- Links a welding robot's lower arm to its forearm and holds four motors.
- Datum: forearm's roll axis, straight above the elbow axis; x forward, y left, z up, mm.
- Elbow reducer, on the right: centre x 0, z −175; face y −92, pilot 186, 16 screws M8 on 204.
- Its motor, 130 square: face y −25, pilot 110, four M8 on 145.
- Three wrist motors, 80 square, 182 long, pilot 70, M6 on 90: faces x 122, shafts forward at (y, z) = (148.9, 54.5), (−15.6, 88.6), (81.0, −29.5). Each must shift 0.2 to set its gear's play.
- Layshaft bearing 32 × 9 at (83.9, 54.5), from x 128.
- Gear cover joins at x 175.
- Cable plate: face x 146, centre (68, −200), opening 128 × 54.
- Wire feeder, 7 kg, on a steel bracket: three M8 on the right, face y −92, at (x, z) = (−65, 96), (65, 96), (−65, 16); two M8 on the roof, face z 148, at (x, y) = (±60, 110).
- Two rubber dampers on the lower arm, 160 from the elbow axis, stop a lug on this part just past each end of the elbow's swing.
- Elbow torque: 3,060 N m peak. Gears run in oil; motors stay dry.
- Weight loads the shoulder at 1.1 m.
- 500 a year.

Four motors, a reducer and an oil-filled gear room have to keep their places to each other, so one casting holds them all. In A356 it weighs little more than a third of the same shape in iron, which matters at 1.1 m from the shoulder.

A partition about 15 mm thick separates the rooms. The wrist motors bolt to its back at x 122, where it is milled down to 12 mm, and the gears turn in oil in front of it. General walls are 8 mm.

The left side is open from top to bottom and gets a cover. All four motors go in that way. Sixteen-millimetre holes in the rear wall, capped later, let a straight driver reach the wrist motors' screws. The threads of these run through the partition to the oil, and the elbow motor's four run through to its reducer's oil, so all sixteen screws are set in thread-locking compound, which seals them.

The wrist motors' pilot bores are 70.4 mm, which gives the 0.2 mm of shift either way.

Each reducer screw sees 3,060 / (16 × 0.102) = 1.9 kN at peak, which friction in the joint carries.

The housing is cast in sand with the reducer side up, and machined from five sides.

CAD program (CadQuery, mm):

```python
"""Elbow housing."""

import math
import cadquery as cq

ELBOW_OFFSET = 175
AXIS_3 = (0, -ELBOW_OFFSET)
STOCK = 3  # left on cast faces that are machined
DRAFT = math.tan(math.radians(1.5))
LEAD_IN = 0.6
NOTCH = 5
DOWEL_IN = 10
CORD, CORD_ROOM = 2, 1.5  # an O-ring between two faces, and the depth that squeezes it by a quarter
DRILL_POINT = math.tan(math.radians(20))
PITCH = {3: 0.5, 4: 0.7, 5: 0.8, 6: 1, 8: 1.25, 10: 1.5, 12: 1.75, 16: 2, 20: 2.5}
ACROSS = {"X": "YZ", "Y": "XZ", "Z": "XY"}
WAY = {"X": cq.Vector(1, 0, 0), "Y": cq.Vector(0, 1, 0), "Z": cq.Vector(0, 0, 1)}
CENTRE = (0, 0)


def point(axis, level, at=CENTRE):
    u, v = at
    return cq.Vector(*{"X": (level, u, v), "Y": (u, level, v), "Z": (u, v, level)}[axis])


def plane(axis, level, at=CENTRE):
    return cq.Plane.named(ACROSS[axis], point(axis, level, at))


def polar(radius, angle, about=CENTRE):
    return (about[0] + radius * math.cos(math.radians(angle)), about[1] + radius * math.sin(math.radians(angle)))


def bolt_circle(d, count, first=0, about=CENTRE):
    return [polar(d / 2, first + 360 * k / count, about) for k in range(count)]


def swung(corners, angle, to=CENTRE):
    return [(*polar(v, angle + 90, polar(u, angle, to)), *rest) for u, v, *rest in corners]


def oblong(u0, u1, v0, v1, radius=0):
    return [(u0, v0, radius), (u1, v0, radius), (u1, v1, radius), (u0, v1, radius)]


def four(u, v, about=CENTRE):
    return [(about[0] + a * u, about[1] + b * v) for a, b in ((1, 1), (-1, 1), (-1, -1), (1, -1))]


def belt(circles, inset=0):
    """The wire of tangents laid anticlockwise round circles (u, v, radius); a negative radius is a hollow corner."""
    circles = [((u, v), r - inset) for u, v, r in circles]
    pairs = list(zip(circles, circles[1:] + circles[:1]))
    normals = [math.degrees(math.atan2(b[1] - a[1], b[0] - a[0]) - math.acos((r - s) / math.dist(a, b))) for (a, r), (b, s) in pairs]
    edges = []
    for k, ((a, r), (b, s)) in enumerate(pairs):
        if r:
            sweep = (normals[k] - normals[k - 1]) % math.copysign(360, r)
            edges.append(cq.Edge.makeThreePointArc(*(cq.Vector(*polar(r, normals[k - 1] + sweep * t, a)) for t in (0, 0.5, 1))))
        ends = polar(r, normals[k], a), polar(s, normals[k], b)
        if math.dist(*ends) > 1e-6:
            edges.append(cq.Edge.makeLine(*(cq.Vector(*end) for end in ends)))
    return cq.Wire.assembleEdges(edges)


def outline(corners, inset=0):
    """A polygon with rounded corners, a slot (length, width, angle) or a circle of that diameter, drawn in by inset."""
    if isinstance(corners, tuple):
        length, width, angle = corners
        return belt([(*polar(side * (length - width) / 2, angle), width / 2) for side in (1, -1)], inset)
    if not isinstance(corners, list):
        return cq.Wire.makeCircle(corners / 2 - inset, cq.Vector(0, 0, 0), cq.Vector(0, 0, 1))
    if sum(a[0] * b[1] - a[1] * b[0] for a, b in zip(corners, corners[1:] + corners[:1])) < 0:
        corners = corners[::-1]
    circles = []
    for before, here, after in zip(corners[-1:] + corners, corners, corners[1:] + corners[:1]):
        way_in, way_out = (math.atan2(b[1] - a[1], b[0] - a[0]) for a, b in ((before, here), (here, after)))
        turn = (way_out - way_in + math.pi) % math.tau - math.pi
        side = math.copysign(1, turn)
        radius = side * max(here[2] - side * inset, 1) if here[2:] and here[2] else 0
        circles.append((*polar((radius + inset) / math.cos(turn / 2), math.degrees(way_in + turn / 2) + 90, here), radius))
    return belt(circles)


def extruded(axis, corners, start, end, at=CENTRE, inset=0, island=0):
    holes = [outline(island)] if island else []
    face = cq.Face.makeFromWires(outline(corners, inset), holes).moved(plane(axis, start, at).location)
    return cq.Solid.extrudeLinear(face, WAY[axis] * (end - start))


def revolved(axis, profile, at=CENTRE):
    """profile: corners (radius, level)."""
    origin, out = point(axis, 0, at), plane(axis, 0).xDir
    section = outline(profile).moved(cq.Plane(origin, out, out.cross(WAY[axis])).location)
    return cq.Solid.revolve(cq.Face.makeFromWires(section, []), 360, origin, origin + WAY[axis])


def lofted(axis, rows, at=CENTRE):
    """rows: (level, corners) or (level, corners, inset)."""
    return cq.Solid.makeLoft([outline(*section).moved(plane(axis, level, at).location) for level, *section in rows], True)


def drafted(axis, corners, parting, end, at=CENTRE):
    """A body with draft from the parting to its end."""
    return lofted(axis, [(level, corners, abs(level - parting) * DRAFT) for level in sorted((parting, end))], at)


def bodies(solids):
    return cq.Workplane().newObject(solids)


def tap_drill(kind, size, depth, pitch=0):
    """Diameter and depth of the hole under a thread or a reamed hole."""
    if kind == "ream":
        return size - (0.2 if size <= 13 else 0.25), depth + 2
    pitch = pitch or PITCH[size]
    return round(size - pitch + 0.01, 1), depth + 3 * pitch


def cut(kind, axis, top, floor, size, at=(CENTRE,), island=0, pitch=0):
    """The solids that a machined feature takes away, open at top: face, pocket, seat (a bore that fits), spot, drill, tap, ream, or back (a face behind a wall).

    size: a diameter or an outline.
    """
    if kind in ("face", "pocket", "spot", "back"):
        return [extruded(axis, size, top, floor, place, island=island) for place in at]
    r, depth, down = size / 2, abs(top - floor), math.copysign(1, floor - top)
    wall = [(r + LEAD_IN, 0), (r, LEAD_IN), (r, depth)] if kind in ("seat", "ream") else [(r, 0), (r, depth)]
    if kind in ("tap", "ream"):
        d, deep = tap_drill(kind, size, depth, pitch)
        wall += [(d / 2, depth), (d / 2, deep)]
    tip = wall[-1][1] + (0 if kind == "seat" else wall[-1][0] * DRILL_POINT)
    return [revolved(axis, [(q, top + down * z) for q, z in [(0, 0), *wall, (0, tip)]], place) for place in at]


def oil_port(axis, top, face, inside, at, across=24):
    """A port for a DIN 908 plug M16 x 1.5."""
    return [cut("spot", axis, top, face, across, at), cut("tap", axis, face, inside, 16, at, pitch=1.5)]


def dowel_hole(axis, face, depth, at, d=8):
    return cut("ream", axis, face, face + depth, d, [at])


def sync_notch(axis, top, floor, length, angle, at):
    """Two of these face each other across each joint; at its zero, one gauge blade enters both."""
    return cut("pocket", axis, top, floor, (length, NOTCH, angle), [at])


MIDDLE_PILOT = 110
SMALL_PILOT = 70
HOUSING_WALL, HOUSING_FACE, HOUSING_SIDE, GEAR_FACE = 8, -92, 208, 175
HOUSING_ROWS = [(-88, 127, -282, -146), (-62, 154, -301, -177), (0, 157, -304, -181), (100, 153, -298, -178), (188, 142, -286, -173), (HOUSING_SIDE + STOCK, 117, -274, -161)]  # y, top, bottom, rear
GEAR_CASE = [(0, -143), (52, -134, 30), (205, -48, 14), (205, 112, 10), (184, 133, 10), (100, 143, 200), (0, 147), (-62, 144, 10), (-127, 66, 20), (-127, -72, 20), (-68, -124, 30)]
GEAR_COVER_HOLES = [(-60, 125), (20, 132), (108, 127), (192, 98), (190, -32), (108, -86), (22, -125), (-62, -109), (-113, -55), (-113, 55)]
GEAR_COVER_DOWELS = [(-116, 0), (194, -4)]
MOTOR_3_FACE, WRIST_MOTOR_FACE, PARTITION = -25, 122, 134
COUNTERSHAFT_ANGLE = 33
COUNTERSHAFT = polar(100, COUNTERSHAFT_ANGLE)
PINION_ANGLES = {4: 0, 5: 100, 6: -20}  # from each wheel to its motor
WRIST_MOTORS = {4: (polar(65, PINION_ANGLES[4], COUNTERSHAFT), 0), 5: (polar(90, PINION_ANGLES[5]), 45), 6: (polar(86.25, PINION_ANGLES[6]), 0)}
WRIST_MOTOR_HOLES = [hole for at, turn in WRIST_MOTORS.values() for hole in bolt_circle(90, 4, 45 + turn, at)]
MOTOR_SLIDE = 0.2  # each way in its pilot, to set the play of its pinion
MOTOR_WAY = -30  # the height at which the wrist motors pass the side opening, whose rim has a notch there for their pinions
ACCESS_D, ACCESS_CAP, ACCESS_FACES = 16, 5, (-135, -141, -171, -167, -121, -135, -165, -144, -176, -179, -179, -176)
TOOLING_FACE, TOOLING_HOLES = HOUSING_ROWS[0][0], [(-105, -50), (50, -25), (-20, 65)]  # the casting is bolted down through these, which are then capped
CASE_3_HOLES, MOTOR_3_HOLES = bolt_circle(204, 16, 11.25, AXIS_3), bolt_circle(145, 4, 45, AXIS_3)
CASE_3_DOWEL = polar(102, 90, AXIS_3)
SIDE_COVER_HOLES = [(100, 98), (-10, 106), (-104, 96), (-149, 0), (-129, -110), (-84, -240), (0, -264), (104, -250), (108, -106), (108, 5)]
SIDE_BOSSES, ROOF_HOLES, ROOF_SEAT = [(-65, 96), (65, 96), (-65, 16)], [(-60, 110), (60, 110)], 148
ENTRY = (68, -200)
ENTRY_FACE = 146
ENTRY_HOLES = four(70, 29, ENTRY)
ELBOW_PLUG, ELBOW_PLUG_FACE = (-57, -195), 127
SIDE_PLUGS = [(149, 82), (149, 18)]
LUG_RECESS, LUG_RECESS_ENDS = swung([(146, -28, 7), (176, -34, 7), (176, 34, 7), (146, 28, 7)], 38, AXIS_3), (-144, -118)  # in the dampers' lug: its outline, its mouth and its floor


def housing_section(top, bottom, rear):
    back = rear + 181
    front = 136 - back / 3
    return [(front - 12, bottom, 25), (front, -135, 60), (front, -60, 10), (170 - back / 3, -30, 10), (170 - back / 3, top - 8, 3), (30, top + 1, 400), (rear + 62, top - 1, 45),
            (rear, 20, 40), (rear, -80, 15), (rear + 24 - back / 4, -112, 30), (-98 + back / 2, bottom, 25)]


def housing_hollow(top, bottom, rear):
    section = housing_section(top, bottom, rear)
    front = WRIST_MOTOR_FACE - STOCK + HOUSING_WALL
    return [(front - 14, bottom, 25), (front - 2, -135, 60), (front, top - 5, 12), *section[5:]]


HOUSING_RIM = [(118, -274, 25), (120, 110, 12), (30, 118, 400), (-99, 116, 45), (-161, 20, 40), (-161, -80, 15), (-142, -112, 30), (-88, -274, 25)]

# the dampers' lug
LUG = [(*polar(135, 57, AXIS_3), 7), (*polar(188, 57, AXIS_3), 7), (146, -17, 7), (168, -65, 7), (*polar(174, 18, AXIS_3), 7), (*polar(135, 18, AXIS_3), 7)]
lug = cq.Workplane(obj=drafted("Y", LUG, -50, -143)).faces("<Y").edges().fillet(3)

skin = (
    cq.Workplane(obj=lofted("Y", [(y, housing_section(*row)) for y, *row in HOUSING_ROWS]))
    .union(lofted("X", [(98, [(max(y, -84), *rest) for y, *rest in GEAR_CASE]), (126, GEAR_CASE), (GEAR_FACE + STOCK, GEAR_CASE)]))
    .union(drafted("Y", 236, -60, HOUSING_FACE - STOCK, at=AXIS_3))
    .union(lug)
    .cut(drafted("Y", LUG_RECESS, *LUG_RECESS_ENDS))  # and the recess between its ribs
    .union(bodies([drafted("Y", 30, -80, HOUSING_FACE - 2, at=at) for at in SIDE_BOSSES]))
    .union(drafted("X", oblong(-84, 84, -42, 42, 14), 116, ENTRY_FACE + STOCK, at=ENTRY))
)

gears = (
    cq.Workplane(obj=extruded("X", GEAR_CASE, PARTITION, GEAR_FACE + 10, inset=HOUSING_WALL))
    .cut(bodies([extruded("X", 20, PARTITION, GEAR_FACE + 10, at) for at in GEAR_COVER_HOLES + GEAR_COVER_DOWELS]))
    .cut(bodies([extruded("X", 44, PARTITION, PARTITION + 5, COUNTERSHAFT)] + [extruded("X", 14, PARTITION, PARTITION + 5, at) for at in WRIST_MOTOR_HOLES]))
    .cut(extruded("Y", LUG_RECESS, LUG_RECESS_ENDS[0], LUG_RECESS_ENDS[1] + HOUSING_WALL, inset=-HOUSING_WALL))  # the wall goes on behind the lug's recess, and keeps the oil in
)

room = (
    cq.Workplane(obj=lofted("Y", [(y, housing_hollow(*row[1:]), HOUSING_WALL) for y, row in zip((-80, -58, 0, 100, 178), HOUSING_ROWS)] + [(190, housing_hollow(130, -280, -167), HOUSING_WALL)]))
    .union(bodies([extruded("Y", HOUSING_RIM, 170, HOUSING_SIDE + 10, inset=20), extruded("Y", oblong(85, 110, MOTOR_WAY - 15, MOTOR_WAY + 15, 5), 170, HOUSING_SIDE + 10)]))
    .cut(revolved("Y", [(0, -90), (116, -90), (114, -50, 10), (98, MOTOR_3_FACE + STOCK, 4), (0, MOTOR_3_FACE + STOCK)], AXIS_3))
    .cut(bodies([extruded("Z", 28, 124, 160, at) for at in ROOF_HOLES] + [extruded("Y", 26, -90, -68, at) for at in SIDE_BOSSES]))
    .cut(extruded("X", 30, 95, ELBOW_PLUG_FACE, ELBOW_PLUG))
    .cut(bodies([extruded("X", ACCESS_D + 8, face - 20, face + ACCESS_CAP + 1, at) for at, face in zip(WRIST_MOTOR_HOLES, ACCESS_FACES)]))
    .union(revolved("Y", [(0, -104), (90, -104), (88, -46, 4), (52, -44), (52, -10), (0, -10)], AXIS_3))
    .cut(bodies([extruded("Y", 18, -50, -40, at) for at in MOTOR_3_HOLES]))
    .union(bodies([extruded("X", 66, 100, PARTITION + 2, at) for at, _ in WRIST_MOTORS.values()]))
    .union(drafted("X", oblong(-64, 64, -27, 27, 6), ENTRY_FACE + 10, 100, at=ENTRY))
    .union(lofted("X", [(102, swung(oblong(-80, 80, -44, 44, 8), 0, ENTRY)), (140, swung(oblong(-55, 55, -19, 19, 8), 0, ENTRY))]))  # a flare cores out the heavy corners of the entry's pad
    .union(gears)
)

ELBOW_HOUSING_JIG = [
    cut("tap", "Y", MOTOR_3_FACE, MOTOR_3_FACE - 16, 8, MOTOR_3_HOLES),  # motor 3 screws
    cut("tap", "X", PARTITION + 5, WRIST_MOTOR_FACE - 3, 6, WRIST_MOTOR_HOLES),  # wrist motor screws
    *[cut("drill", "X", face - 14, face + 18, ACCESS_D, [at]) for at, face in zip(WRIST_MOTOR_HOLES, ACCESS_FACES)],  # access holes
    cut("drill", "Y", TOOLING_FACE, TOOLING_FACE + HOUSING_WALL + 2, ACCESS_D, TOOLING_HOLES),  # tooling holes
]
ELBOW_HOUSING_CUTS = [
    cut("face", "Y", HOUSING_SIDE + 2 * STOCK + 1, HOUSING_SIDE, oblong(-180, 185, -295, 140, 27)),  # side cover face
    cut("tap", "Y", HOUSING_SIDE, HOUSING_SIDE - 13, 6, SIDE_COVER_HOLES),  # side cover screws
    cut("tap", "Y", HOUSING_SIDE, HOUSING_SIDE - 16, 16, SIDE_PLUGS, pitch=1.5),  # oil ports
    cut("pocket", "Y", -128, HOUSING_FACE, 240, [AXIS_3]),  # reducer 3 face
    cut("seat", "Y", HOUSING_FACE, -72, 186, [AXIS_3]),  # reducer 3 pilot
    cut("pocket", "Y", -47, MOTOR_3_FACE + STOCK + 1, MIDDLE_PILOT, [AXIS_3]),  # motor 3 pilot
    cut("back", "Y", MOTOR_3_FACE, MOTOR_3_FACE + 6, 174, [AXIS_3], island=MIDDLE_PILOT),  # motor 3 face
    cut("back", "Y", MOTOR_3_FACE - CORD_ROOM, MOTOR_3_FACE - CORD_ROOM + 6, MIDDLE_PILOT + 3 * CORD, [AXIS_3], island=MIDDLE_PILOT),  # motor 3 O-ring
    cut("tap", "Y", HOUSING_FACE, HOUSING_FACE + 22, 8, CASE_3_HOLES),  # reducer 3 screws
    dowel_hole("Y", HOUSING_FACE, DOWEL_IN, CASE_3_DOWEL),
    sync_notch("Y", HOUSING_FACE, HOUSING_FACE + 3, 14, 90, polar(116, 270, AXIS_3)),
    cut("spot", "Y", HOUSING_FACE - 3, HOUSING_FACE, 32, SIDE_BOSSES),  # equipment bosses
    cut("tap", "Y", HOUSING_FACE, HOUSING_FACE + 16, 8, SIDE_BOSSES),  # equipment holes
    cut("face", "X", GEAR_FACE + 2 * STOCK + 1, GEAR_FACE, oblong(-145, 222, -158, 165, 27)),  # gear cover face
    cut("face", "X", ENTRY_FACE + STOCK + 1, ENTRY_FACE, oblong(-90, 90, -46, 46, 11), [ENTRY]),  # entry plate face
    cut("pocket", "X", PARTITION + 1, 116, SMALL_PILOT + 2 * MOTOR_SLIDE, [at for at, _ in WRIST_MOTORS.values()]),  # wrist motor pilots
    cut("back", "X", WRIST_MOTOR_FACE, WRIST_MOTOR_FACE - 6, 108, [at for at, _ in WRIST_MOTORS.values()], island=SMALL_PILOT),  # wrist motor faces
    cut("back", "X", WRIST_MOTOR_FACE + CORD_ROOM, WRIST_MOTOR_FACE + CORD_ROOM - 6, SMALL_PILOT + 3 * CORD, [at for at, _ in WRIST_MOTORS.values()], island=SMALL_PILOT),  # wrist motor O-rings
    cut("spot", "X", PARTITION + 6, 137, 46, [COUNTERSHAFT]),  # countershaft boss
    cut("seat", "X", 137, 128, 32, [COUNTERSHAFT]),  # countershaft bearing
    cut("spot", "X", 128, 126, 26, [COUNTERSHAFT]),  # bearing relief
    cut("spot", "X", PARTITION + 1, 126, 32),  # room for the hub
    *oil_port("X", 137, ELBOW_PLUG_FACE, ELBOW_PLUG_FACE - 14, [ELBOW_PLUG]),
    cut("drill", "X", ELBOW_PLUG_FACE, 80, 10, [ELBOW_PLUG]),  # oil way
    cut("tap", "X", GEAR_FACE, GEAR_FACE - 22, 8, GEAR_COVER_HOLES),  # gear cover screws
    cut("ream", "X", GEAR_FACE, GEAR_FACE - DOWEL_IN, 8, GEAR_COVER_DOWELS),  # gear cover dowels
    cut("tap", "X", ENTRY_FACE, ENTRY_FACE - 11, 5, ENTRY_HOLES),  # entry plate screws
    cut("spot", "Z", 157, ROOF_SEAT, 24, ROOF_HOLES),  # roof seats
    cut("tap", "Z", ROOF_SEAT, ROOF_SEAT - 16, 8, ROOF_HOLES),  # roof holes
]
cuts = ELBOW_HOUSING_CUTS + ELBOW_HOUSING_JIG

result = skin.cut(room).cut(bodies([solid for solids in cuts for solid in solids]))
```
